- Carries a 96-well plate under eight fixed beams, and out through a door to be loaded from above.
- Datum: middle of the plate's underside; x outward, y rear, z up.
- Plate: 127.76 × 85.48 mm (± 0.25), 14.35 high, pitch 9, A1 at (-49.5, 31.5). A robot grips its long sides.
- Beams: 4.6 mm wide; with the drawer parked they pass at x = -71 for an air reading.
- Two 30 mm spring clips press toward A1 at (63.9, 0) and (26, -42.7). They seat at z = 10 and reach below the plate. Each has two M3 screws 18 mm apart, 11 mm out from the plate's side.
- Riser under (-121, 56), top at z = -4: M3 screws 20 × 20 mm apart, 3 mm dowels at x = -135 and -109. A sensor flag 28 mm wide sits above, at z = 0.
- Doorway: y = ±60, z = -6 to 19. Its frame, at x = 62, stops the drawer after 159 mm.
- Load: 10 N on the plate's outer front corner.
- A finger must be able to pull it out.
- Spills, 70% ethanol. 800 a year.

Wells and light holes must line up, so nest and holes are milled in one set-up from 6061 plate. Black anodising cuts stray light.

The nest is 128.4 × 86.2 mm, 0.39 and 0.47 mm more than the largest plate. The clips push the plate against the two walls at A1, which a dimple marks. A 2.5 mm chamfer leads it in. The long sides are 5 mm high and leave 9 mm of plate to the gripper, except at the clip's seat.

The light holes are 6.4 mm, 0.9 mm clear round the beam. Eight more at x = -71 serve the air reading.

The tail widens to y = 72, and this step meets the door frame after 159 mm. A window in the tail leaves a neck of 28 × 5 mm beside it. With 10 N on the plate's corner, 161 mm away, the neck sees 1610 / (28 × 5² / 6) = 14 MPa in bending, little for 6061-T6.

In the nose, a scoop 22 mm wide leaves a lip 5 mm high for a finger.

CAD program (CadQuery, mm):

```python
"""Drawer."""

import cadquery as cq

DOWEL_SLIP = 3.03
MID_Y = 126  # middle of doorway, plate and beams
HOOD_X = (32, 412)
END_T = 8
PLATE = (127.76, 85.48)
NEST = (128.4, 86.2)
PITCH = 9
PLATE_AT = (342, MID_Y, 94)
DRAWER_FLOOR, DRAWER_W, NOSE_X, TAIL_H, RAIL_H, NOSE_H = 4, 116, 80, 1, 5, 10
CLIPS = [((PLATE[0] / 2, 0), 0), ((26, -PLATE[1] / 2), -90)]
CLIP_W = 30
CLIP_HOLES = [(11, -9), (11, 9)]
LEAD_IN = 2.5
SCOOP_Y = (30, 52)
STROKE_OUT = 159
READ_X, BEAM_HOLE = 271, 6.4  # line of the eight beams
ROWS = [(k - 3.5) * PITCH for k in range(8)]
GUIDE_Y = 182
CARRIAGE_X = 221
DRAWER_DOWELS = [(-14, 0), (12, 0)]
CARRIAGE_HOLES = [(x, y) for x in (-10, 10) for y in (-10, 10)]


def block(xs, ys, zs, r=0):
    """A box from the first z to the second, with upright corners of radius r."""
    body = (
        cq.Workplane("XY", origin=(sum(xs) / 2, sum(ys) / 2, zs[0]))
        .rect(abs(xs[1] - xs[0]), abs(ys[1] - ys[0]))
        .extrude(zs[1] - zs[0])
    )
    return body.edges("|Z").fillet(r) if r else body


def span(size, middle=0):
    return middle - size / 2, middle + size / 2


def pegs(places, d, zs):
    """Round pegs from the first z to the second."""
    return cq.Workplane("XY", origin=(0, 0, zs[0])).pushPoints(places).circle(d / 2).extrude(zs[1] - zs[0])


def shifted(places, by):
    return [(x + by[0], y + by[1]) for x, y in places]


CLIP_PLACES = [cq.Location((at[0], at[1], 0), (0, 0, 1), turn) for at, turn in CLIPS]
CLIP_SCREWS = [(place * cq.Location((h[0], h[1], 0))).toTuple()[0][:2] for place in CLIP_PLACES for h in CLIP_HOLES]

tail_x, tail_y, y = CARRIAGE_X - PLATE_AT[0], GUIDE_Y - MID_Y, DRAWER_W / 2
stop = HOOD_X[1] - END_T - STROKE_OUT - PLATE_AT[0]
xs, ys = (-PLATE[0] / 2, NEST[0] - PLATE[0] / 2), (PLATE[1] / 2 - NEST[1], PLATE[1] / 2)  # SBS nest: the clips push toward A1
through = (-DRAWER_FLOOR, NOSE_H)

drawer = (
    cq.Workplane("XY", origin=(0, 0, -DRAWER_FLOOR))
    .polyline([(tail_x - 22, -y), (NOSE_X, -y), (NOSE_X, y), (stop, y), (stop, tail_y + 16), (tail_x - 22, tail_y + 16)])
    .close()
    .extrude(DRAWER_FLOOR + RAIL_H)
    .edges("|Z and (not (<X and <Y))")
    .fillet(2)
    .edges("|Z and <X and <Y")
    .fillet(6)
    .union(block((xs[1] + LEAD_IN + 0.5, NOSE_X), (-y, y), (RAIL_H, NOSE_H), 2))
    .union(block(span(CLIP_W, CLIPS[1][0][0]), (-y, -PLATE[1] / 2 - 6), (RAIL_H, NOSE_H), 2))
    .cut(block(xs, ys, (0, NOSE_H)))
)
mouth = cq.selectors.BoxSelector((xs[0] - 1, ys[0] - 1, RAIL_H - 0.1), (xs[1] + 1, ys[1] + 1, RAIL_H + 0.1))
drawer = (
    drawer.edges(mouth)
    .chamfer(LEAD_IN)
    .cut(pegs([(u, v) for u in xs for v in ys], 7, (0, NOSE_H)))
    .cut(block((xs[1] - 1.5, NOSE_X - 2.5), SCOOP_Y, (-2, NOSE_H), 3.5))  # a finger hooks in here
    .cut(block((xs[1] + 2, NOSE_X), SCOOP_Y, (3, NOSE_H)))
    .cut(pegs([((k - 5.5) * PITCH, v) for k in range(12) for v in ROWS], BEAM_HOLE, through))  # wells 96
    .cut(pegs([(READ_X - PLATE_AT[0], v) for v in ROWS], BEAM_HOLE, through))  # for the air reading
    .cut(pegs([(xs[0] + 11, y - 7)], 3.5, (RAIL_H - 1, RAIL_H)))  # marks A1
    .cut(block((tail_x - 30, stop + 5), span(200), (TAIL_H, RAIL_H)))
    .cut(block(span(34, tail_x), (tail_y - 18, tail_y + 4), (0, TAIL_H), 3.5))  # seat of the flag
    .cut(block((tail_x - 12, xs[0] - 18), (10 - y, tail_y - 26), through, 8))
)
clip_slot = block(span(8, 2), span(CLIP_W + 8), through, 3.5).val()
for place in CLIP_PLACES:
    drawer = drawer.cut(cq.Workplane(obj=clip_slot.moved(place)))
drawer = (
    drawer.cut(pegs(CLIP_SCREWS, 3, (0, NOSE_H)))
    .cut(pegs(shifted(CARRIAGE_HOLES, (tail_x, tail_y)), 3.4, through))
    .cut(pegs(shifted(DRAWER_DOWELS, (tail_x, tail_y)), DOWEL_SLIP, through))
)

result = drawer
```
